Design the back plate of a three-string dulcimer, a closed sound box that lies flat on a table or lap; 60 a year. Measured from the nut, the box runs from x = -9 to 726 mm and is symmetrical. Each side is 2.5 mm thick; its outer face starts 14.9 mm off centre and follows a straight at 16.5° outward, an arc of R208, a straight at 10° inward, R282, 13° outward, R158 and 31° inward, ending 13.6 mm off centre, with half-widths of 72.5 mm at x = 216, 52.9 at 370 and 85.8 at 562. The plate must hold these springy bent sides to that line, meet a head 34 mm wide and a tail cap 38 mm wide, and take glued blocks and cross braces inside; the strings' 240 N bends the box, and rooms vary from 35 to 65% humidity.

The plate has to locate the sides as well as close the box. I rout it from a 3 mm cherry board with the grain lengthwise, along the string pull.

A groove 1 mm deep follows each side and leaves 2 mm of wood below it. It is 2.7 mm wide, 0.1 mm of play on each face of the side, enough for glue. The grooves run out at both ends, so the sides need no stopped corners.

The edge stands 2 mm outside the sides and is rounded at 1 mm on both faces, which leaves a narrow flat beside the groove. At the head the outline starts 34 mm wide, flush with the head. At the tail the outline alone would be only 32 mm wide, so over the last 9 mm the edge curves at R15 to meet the cap's 38 mm. The end edges stay sharp, because they butt against head and cap.

The part in OpenSCAD (millimetres):

```openscad
// Back. The outer face lies on z = 0.

$fn = 96;

HEAD_X = -9;
TAIL_X = 726;
PLATE_T = 3;
OVERHANG = 2;
PLATE_EDGE_R = 1;
FLARE_R = 15;
SIDE_T = 2.5;
GROOVE_DEPTH = 1;  // grooves in top and back hold the sides to the outline
GROOVE_PLAY = 0.1;  // on each face
HEADINGS = [16.5, -10, 13, -31];  // of the outline's four straights, from head to tail
STRAIGHTS = [172, 70, 96];
BOUT_RADII = [210, 280, 160];  // upper bout, waist, lower bout
HEAD_W = 34;
CAP_W = 38;

BOUT_STEPS = $fn / 2;
FLARE_STEPS = $fn / 8;
EDGE_STEPS = $fn / 12;
eps = 0.01;

function ahead(heading) = [cos(heading), sin(heading)];
function left(heading) = [-sin(heading), cos(heading)];

// An arc from heading a to heading b; r is negative where it turns clockwise.
function arc(centre, r, a, b, steps) =
    [for (k = [0 : steps]) centre - r * left(a + (b - a) * k / steps)];

function bout_r(i) = sign(HEADINGS[i + 1] - HEADINGS[i]) * BOUT_RADII[i];
function bout_start(i) =
    (i == 0 ? [HEAD_X, HEAD_W / 2] : bout_end(i - 1)) + STRAIGHTS[i] * ahead(HEADINGS[i]);
function bout_centre(i) = bout_start(i) + bout_r(i) * left(HEADINGS[i]);
function bout_end(i) = bout_centre(i) - bout_r(i) * left(HEADINGS[i + 1]);

BOUT_CENTRES = [for (i = [0 : 2]) bout_centre(i)];
LAST = HEADINGS[3];
LAST_START = bout_end(2);

// The far side from the head to the end of the lower bout, moved inward by inset.
function bouts(inset, past = 0) = concat(
    [[HEAD_X - past, HEAD_W / 2 - inset / cos(HEADINGS[0]) - past * tan(HEADINGS[0])]],
    [for (i = [0 : 2])
        each arc(BOUT_CENTRES[i], bout_r(i) + inset, HEADINGS[i], HEADINGS[i + 1], BOUT_STEPS)]
);

// The far side of the body's outline, moved inward by inset and drawn on past both ends: four straights and three arcs.
function outline(inset = 0, past = 0) =
    let (at = LAST_START - inset * left(LAST))
    concat(
        bouts(inset, past),
        [[TAIL_X + past, at.y + (TAIL_X + past - at.x) * tan(LAST)]]
    );

// The far side of the plate; at the tail it flares out to the cap.
function plate_side(inset = 0) =
    let (
        at = LAST_START + FLARE_R * left(LAST),
        y = CAP_W / 2 + FLARE_R,
        centre = [at.x + (y - at.y) / tan(LAST), y]
    )
    concat(
        bouts(inset),
        arc(centre, FLARE_R + inset, LAST, 0, FLARE_STEPS),
        [[TAIL_X, CAP_W / 2 - inset]]
    );

function reversed(points) = [for (i = [len(points) - 1 : -1 : 0]) points[i]];

function plate_outline(inset = 0) =
    let (side = plate_side(inset))
    concat(side, [for (p = reversed(side)) [p.x, -p.y]]);

// The plate, its long edges rounded and its ends square.
module plate_shape() {
    // inset and height of each level, from the outer face up
    lower = [for (k = [0 : EDGE_STEPS])
        let (a = 90 * k / EDGE_STEPS)
        [PLATE_EDGE_R * (1 - sin(a)), PLATE_EDGE_R * (1 - cos(a))]];
    levels = concat(lower, [for (l = reversed(lower)) [l[0], PLATE_T - l[1]]]);
    rings = [for (l = levels) [for (p = plate_outline(l[0])) [p.x, p.y, l[1]]]];
    n = len(rings[0]);
    top = (len(levels) - 1) * n;

    polyhedron(
        points = [for (ring = rings) each ring],
        faces = concat(
            [[for (i = [n - 1 : -1 : 0]) i]],
            [for (j = [0 : len(levels) - 2], i = [0 : n - 1])
                let (p = j * n + i, q = j * n + (i + 1) % n)
                each [[p, q, q + n], [p, q + n, p + n]]],
            [[for (i = [0 : n - 1]) top + i]]
        ),
        convexity = 6
    );
}

// The far side's groove; it runs out past both ends of the plate.
module groove_shape(play = GROOVE_PLAY) {
    translate([0, 0, PLATE_T - GROOVE_DEPTH])
        linear_extrude(height = GROOVE_DEPTH + eps, convexity = 6)
            polygon(concat(
                outline(OVERHANG - play, past = SIDE_T),
                reversed(outline(OVERHANG + SIDE_T + play, past = SIDE_T))
            ));
}

module back() {
    difference() {
        plate_shape();
        groove_shape();
        mirror([0, 1, 0]) groove_shape();
    }
}

back();
```
